The end contacts of a toy's battery bay: one plus and one minus, the same piece for both, so 400,000 a year. Peak current is 0.8 A.

Measure down from the inside of the bay's roof. The AAA cell's axis is 5.4 mm down and its pip is 3.7 mm across. The bay's mouth is 9.4 mm down. The contact stands against the end wall in a recess 6.7 mm wide. Near the mouth the wall slopes back at 35°, and cells are pushed in from there, so the pip must not catch on an edge. The roof is 1.3 mm thick, with a slot of 3.6 × 1 mm above the contact. The end wall behind the contact is also 1.3 mm thick, and there is free room beyond it. A 0.9 mm wire is soldered on above the roof. On the minus side a coil spring is soldered to the plate, and it provides the contact force. The contact must hold itself in the tray without another piece.

Since the coil spring gives the force, the contact can be a rigid plate. At this number I stamp it in a progressive die from 0.4 mm DC01 steel, nickel plated so that it solders and doesn't rust.

The plate is 6.4 mm wide and 7.4 mm high. The pip's lower edge is 5.4 + 1.85 = 7.25 mm below the roof, so it still lands on the flat. Below that, a 1.8 mm lip bends back 35° into the slope of the wall and leads the pip onto the plate.

A 3.2 mm tab goes up through the roof's slot. It leaves the die straight, because a bent one could not pass the slot, and is folded flat over the roof after fitting. That fold holds the contact. The 3.5 mm foot reaches past the end wall and has a 1 mm eye there, which takes the 0.9 mm wire for soldering on the outside, away from the cell.

The model, in CadQuery:

```python
"""Terminal contact."""

import math
import cadquery as cq

TRAY_WALL = 1.3
CONTACT_T = 0.4
CONTACT_W = 6.4
CONTACT_H = 7.4
LIP_ANGLE, LIP_BEND, LIP_L = 35, 0.4, 1.8  # bent back at the bay's mouth, it leads the pip onto the plate
TAB_W, TAB_BEND, TAB_FOOT, TAB_EYE_D, TAB_EYE_IN = 3.2, 0.25, 3.5, 1, 1.6  # folded over the tray after fitting
TAB_RISE = CONTACT_H + TRAY_WALL - TAB_BEND + 0.02
TAB_OUT = TAB_BEND + CONTACT_T  # outer radius of the fold
TAB_TOP = TAB_OUT + TAB_FOOT


def lip_point(radius, length):
    """Point (y, z) on the lip, at a radius from the bend's axis and a length beyond the bend."""
    a = math.radians(LIP_ANGLE)
    return (
        -radius * math.sin(a) - length * math.cos(a),
        CONTACT_T + LIP_BEND - radius * math.cos(a) + length * math.sin(a),
    )


width = CONTACT_W
eye = True

# side profile with the lip bent and the tab folded; y runs up into the tray from the lip's bend
plate = (
    cq.Workplane("YZ")
    .moveTo(0, 0)
    .lineTo(TAB_RISE, 0)
    .tangentArcPoint((TAB_RISE + TAB_OUT, TAB_OUT), relative=False)
    .lineTo(TAB_RISE + TAB_OUT, TAB_TOP)
    .lineTo(TAB_RISE + TAB_BEND, TAB_TOP)
    .lineTo(TAB_RISE + TAB_BEND, TAB_OUT)
    .tangentArcPoint((TAB_RISE, CONTACT_T), relative=False)
    .lineTo(0, CONTACT_T)
    .tangentArcPoint(lip_point(LIP_BEND, 0), relative=False)
    .lineTo(*lip_point(LIP_BEND, LIP_L))
    .lineTo(*lip_point(LIP_BEND + CONTACT_T, LIP_L))
    .lineTo(*lip_point(LIP_BEND + CONTACT_T, 0))
    .tangentArcPoint((0, 0), relative=False)
    .close()
    .extrude(width / 2, both=True)
)

# narrow the plate to the tab
for side in (-1, 1):
    notch = (
        cq.Workplane("XY", origin=(side * (TAB_W + width) / 2, CONTACT_H, -1))
        .box(width, TAB_FOOT, TAB_TOP + 2, centered=(True, False, False))
    )
    plate = plate.cut(notch)

plate = plate.edges("|Z").edges("<Y").edges("not (<X or >X)").fillet(0.25)
plate = plate.edges("|Z and (<X or >X)").fillet(0.5)

if eye:
    plate = plate.cut(
        cq.Workplane("XZ", origin=(0, 0, TAB_TOP - TAB_EYE_IN))
        .circle(TAB_EYE_D / 2)
        .extrude(-(TAB_RISE + TAB_OUT + 1))
    )

result = plate
```
